In each of three chemical baths of a wafer-cleaning bench, a liquid filter must be held beside its pump, 250 mm above a PP shelf, measured to the axis of its side port. The filter's head offers a flat upright face 90 mm from its opposite side, with two M6 threads 14 mm deep, 50 mm apart on a level line at port height; full, it weighs about 1.8 kg, centred 45 mm out from that face. Below the head a collar comes within 1 mm of the face's plane, and an opening in the shelf, through which the bowl is lowered, starts 3 mm beyond it; on the other side the pump leaves 57 mm. Acid and alkali at up to 70 °C may splash it, and 36 are needed a year.

The support has to stay behind the plane of the filter's face, because the collar and the shelf opening leave only 1 and 3 mm in front of it. A plain upright plate does that, with no bracket under the bowl to block its way down.

It is routed from 15 mm PP, which stands splashes and welds to the PP shelf along its foot. The plate is 90 mm wide and 270 mm high, so it ends 20 mm above the screws. The filter's 18 N acts 52 mm from the plate's middle: 18 × 52 / (90 × 15² / 6) = 0.3 MPa at the foot.

Two holes of 6.6 mm take the M6 screws. With 15 mm of plate, a 25 mm screw reaches 10 mm into the 14 mm thread. The holes' play lets the filter settle in line with its pipes before they are fused.

The part in FreeCAD (millimetres):

```python
"""Filter stand.

The origin lies on the plane of the filter's face, midway between the screws at port height; x points to the filter, z up.
The shelf's top is at z = -250: KERB_Z is its height over the ground, and the last number of FILTER_AT that of the port.
"""

import FreeCAD as App
import Part
from FreeCAD import Vector

LEFT = Vector(-1, 0, 0)
CLEAR = {3: 3.4, 4: 4.5, 5: 5.5, 6: 6.6, 8: 9, 10: 11}


def row(count, pitch, middle=0):
    return [middle + pitch * (k - (count - 1) / 2) for k in range(count)]


THICK_PLATE = 15
KERB_Z = 230
FILTER_AT = (20, -115, 480)
FILTER_D = 90
FILTER_SCREWS = row(2, 50)

bottom = KERB_Z - FILTER_AT[2]
plate = Part.makeBox(THICK_PLATE, FILTER_D, 20 - bottom, Vector(-THICK_PLATE, -FILTER_D / 2, bottom))
holes = [Part.makeCylinder(CLEAR[6] / 2, THICK_PLATE, Vector(0, y, 0), LEFT) for y in FILTER_SCREWS]

result = plate.cut(holes)
Part.show(result)
```
